Four greased gears drive the rollers of a floor scrubber, and this part shuts them in and holds the outer ends of their shafts. It stands on a flat drive plate. From the rear roller's axis, forward and up in mm, the shafts lie at (0, 0), (20, 34.6), (60, 34.6) and (80, 0). The plate has tapped M4 holes for the cover's screws at (40, -18) and (40, 60), and two 4 mm dowels stand 12 mm out of it at (28, -19) and (76, 61). A belt guard lies on the cover, and its two M4 screws pass through the cover into the plate at (40, -5) and (92, 31). Each gear is 44 mm over its teeth and reaches 9.7 mm from the plate; beyond it sits a sealed ball bearing of 19 mm diameter and 6 mm width. The shaft at (20, 34.6) goes on outward, 8 mm thick, to a belt pulley whose near face is 19 mm from the plate. The others end 16 mm from it. The gears carry 1.5 N m. The floor is 35 mm below the datum, 30 when the head sinks, and wet. Make 2,000 a year; the part must come off for service with the shafts left in place.

Everything has to fit in the 19 mm under the pulley, so the cover is 18 mm thick. From the plate's side come 10 mm of gear room, 6 mm of bearing seat and a 0.5 mm relief that clears the shaft ends. That leaves a 1.5 mm outer skin, pierced by one 9 mm hole for the driven shaft.

The gear rooms are 47 mm across, 1.5 mm clear of the teeth, and run into each other where the gears mesh. Below the roller gears 2.5 mm of wall remain, and the lower edge still clears the floor by 4 mm when the head sinks.

It is milled from aluminium plate with all four seats bored in one set-up, so that they line up with those in the drive plate. The seats are 19.01 mm with a chamfer, and the cover slides on and off its bearings. Two 4.1 mm holes guide it over the 4 mm dowels; their 0.1 mm of play is more than that of the seats, so it is the seats that place it, on the bearings. Sunk screw heads stay out of the pulley's way.

The part in CadQuery (millimetres):

```python
"""Gear cover. Built on the face that meets the drive plate, at z = 0.
x points forward, y up and z away from the plate; the rear roller's axis is at x 269, y 35."""

import math
import cadquery as cq

ROLLER_D = 70
ROLLER_Y = (269, 349)
ROLLER_Z, DECK_Y = ROLLER_D / 2, sum(ROLLER_Y) / 2
DECK_RIGHT = 184
CASE_X = DECK_RIGHT + 14
COVER_X = DECK_RIGHT + 32
MODULE = 2
TEETH = 20
GEAR_PITCH = MODULE * TEETH
IDLER_Z = ROLLER_Z + GEAR_PITCH * math.sin(math.radians(60))
GEARS = ((ROLLER_Y[0], ROLLER_Z), (DECK_Y - GEAR_PITCH / 2, IDLER_Z), (DECK_Y + GEAR_PITCH / 2, IDLER_Z), (ROLLER_Y[1], ROLLER_Z))
COVER_SCREWS, GUARD_SCREWS, COVER_DOWELS = ((DECK_Y, 17), (DECK_Y, 95)), ((DECK_Y, 30), (361, 66)), ((297, 16), (345, 96))
LEAD_IN = 0.5

COVER_OUTLINE = [(241, 9, 10), (377, 9, 10), (377, 56, 10), (350, 102, 8), (280, 102, 10), (241, 58, 14)]
GEAR_ROOM = 47
COVER_SEAT = 19.01

thick = COVER_X - CASE_X
cover = cq.Workplane("XY").polyline([(x, y) for x, y, r in COVER_OUTLINE]).close().extrude(thick)
for x, y, r in COVER_OUTLINE:
    cover = cover.edges(cq.selectors.NearestToPointSelector((x, y, thick / 2))).fillet(r)

for gear in GEARS:
    cover = cover.pushPoints([gear]).circle(GEAR_ROOM / 2).cutBlind(10)
cover = cover.pushPoints(GEARS).circle(COVER_SEAT / 2).cutBlind(16)  # seats of 698 bearings, 19 H7: the cover slides on and off
cover = cover.faces("|Z").faces(">Z[1]").edges(cq.selectors.RadiusNthSelector(0)).chamfer(LEAD_IN)
cover = cover.pushPoints(GEARS).circle(14 / 2).cutBlind(16.5)

cover = (
    cover.copyWorkplane(cq.Workplane("XY", origin=(0, 0, thick)))
    .pushPoints(COVER_SCREWS).cboreHole(4.5, 8, 5)
    .pushPoints(GUARD_SCREWS).hole(4.5)
    .pushPoints(GEARS[1:2]).hole(9)
    .pushPoints(COVER_DOWELS).hole(4.1)
)

result = cover
```
